A thin aluminium cable tube, 13 mm across, turns with the output of a robot's joint drive and runs right through it. Its far end passes through a 15 mm hole in a fixed circuit board, 1.6 mm thick, and stands 1 mm proud of the board's outer face. The tube turns at up to 15 rad/s, back and forth, and carries almost no side load. Its end must be guided so that it can't rub on the board. Eighteen guides are needed a year. Nothing may stand higher than the tube's end, where the cable comes out.

The gap between tube and board is only 1 mm a side, so the guide has to be a thin ring that insulates and slides dry. PA6 does both. At 15 rad/s the tube's surface moves at 15 × 6.5 = 98 mm/s, which is slow, and no bearing is needed.

The ring is turned from bar. Its bore is 13.12 mm, free on the tube. Its spigot is 14.94 mm across, which leaves 0.06 mm for adhesive in the board's hole and a wall of 0.9 mm. The spigot is as long as the board is thick.

A flange 17 mm across and 1 mm thick lies on the board's outer face. It sets the depth during gluing and ends level with the tube, so the cable meets no step.

CAD program (FreeCAD, mm):

```python
"""Tube bush."""

import math
import FreeCAD as App
import Part
from FreeCAD import Vector

EASY = 0.12
BOND = 0.06  # play for adhesive
TUBE_D = 13
BUSH_FLANGE = 1
BOARD_HOLE = 15
BOARD_T = 1.6


def broken(points):
    """The corners of a half section; a third number chamfers that corner."""
    out = []
    for before, p, after in zip([points[-1], *points], points, [*points[1:], points[0]]):
        if len(p) == 2:
            out.append(p)
        else:
            out += [tuple(p[i] + (q[i] - p[i]) * p[2] / math.dist(p[:2], q[:2]) for i in (0, 1)) for q in (before, after)]
    return out


def half_section(points):
    """The sketch of a turned piece, from its corners (radius, z)."""
    corners = [Vector(r, 0, z) for r, z in broken(points)]
    return Part.Face(Part.makePolygon(corners + corners[:1]))


TUBE_BUSH_SECTION = [((TUBE_D + EASY) / 2, BUSH_FLANGE), (8.5, BUSH_FLANGE, 0.3), (8.5, 0), ((BOARD_HOLE - BOND) / 2, 0), ((BOARD_HOLE - BOND) / 2, -BOARD_T, 0.3), ((TUBE_D + EASY) / 2, -BOARD_T, 0.3)]


def make_tube_bush():
    """Guides the cable tube's free end in the driver board."""
    return half_section(TUBE_BUSH_SECTION).revolve(Vector(0, 0, 0), Vector(0, 0, 1), 360)


result = make_tube_bush()
Part.show(result)
```
